- Passes torque from a gearmotor to a wheel axle on the same line. It must not pass the wheel's side loads to the gearbox.
- Datum: the gearmotor's mounting face, z outward.
- Motor shaft: 6 mm, ending at z = 22, with a flat 2.5 mm from its axis from z = 7. A 12 mm boss round it ends at z = 6.
- Axle: a tang 4.9 mm thick and 12 mm wide starts at z = 23. It grows from a 12 mm collar at z = 27.5.
- Surrounding bore: 19 mm.
- Torque: 0.98 N m for long periods, 2.4 N m for seconds, both directions, at up to 67 rpm.
- Fixed to the motor shaft before the surrounding housing goes on.
- Twelve a year, in a damp but sealed space.

A rigid sleeve on both shafts would force the axle's small errors into the gearbox. So this one is fixed only to the motor shaft and drives the axle through an open slot, which lets the tang slide and tilt slightly.

It is turned from 303 stainless, 16 mm across, which leaves 1.5 mm to the housing all round. It runs from z = 6.5 to 27, half a millimetre short of the boss and of the axle's collar. The bore is reamed to 6 mm.

The slot is 5 mm wide, 0.1 more than the tang, and 4.5 mm deep, of which the tang fills 4. At 2.4 N m the two contact faces, about 7.1 mm apart, carry 336 N each on about 15 mm²: 22 MPa.

An M4 set screw at z = 14 bears on the shaft's flat; the 5 mm wall gives it its thread. Whether one screw holds the peak torque without working loose has to be tested.

The part in build123d (millimetres):

```python
"""Coupling. Set screw on the motor's flat; its slot drives the axle's tang and passes no wheel load."""

from build123d import *

SHAFT_D = 6
COUPLING_D, COUPLING_Z, COUPLING_END, SLOT_W, SLOT_Z, COUPLING_SCREW_Z = 16, 6.5, 27, 5, 22.5, 14
CUT = Mode.SUBTRACT


def outline(plane, points, radius=0):
    with BuildSketch(plane) as sketch:
        area = sum(a[0] * b[1] - b[0] * a[1] for a, b in zip(points, points[1:] + points[:1]))
        Polygon(*(points if area > 0 else points[::-1]), align=None)
        if radius:
            fillet(sketch.vertices(), radius)
    return sketch.sketch


def turn(points, mode=Mode.ADD):
    """Revolves (diameter, z) points about z."""
    revolve(outline(Plane.XZ, [(d / 2, z) for d, z in points]), Axis.Z, mode=mode)


def rounds(plane, points, d, start, end, mode=Mode.ADD):
    with BuildSketch(plane.offset(start)) as sketch:
        with Locations(*points):
            Circle(d / 2)
    extrude(sketch.sketch, end - start, mode=mode)


def drill(plane, points, d, start, end):
    rounds(plane, points, d, start, end, CUT)


def block(x0, x1, y0, y1, z0, z1, mode=Mode.ADD):
    with Locations(((x0 + x1) / 2, (y0 + y1) / 2, (z0 + z1) / 2)):
        Box(abs(x1 - x0), abs(y1 - y0), abs(z1 - z0), mode=mode)


with BuildPart() as coupling:
    turn([(SHAFT_D + 0.8, COUPLING_Z), (COUPLING_D - 1, COUPLING_Z), (COUPLING_D, COUPLING_Z + 0.5), (COUPLING_D, COUPLING_END), (SHAFT_D, COUPLING_END), (SHAFT_D, COUPLING_Z + 0.4)])
    block(-COUPLING_D, COUPLING_D, -SLOT_W / 2, SLOT_W / 2, SLOT_Z, COUPLING_END, CUT)
    drill(Plane.ZX, [(COUPLING_SCREW_Z, 0)], 4, 0, COUPLING_D)

result = coupling.part
```
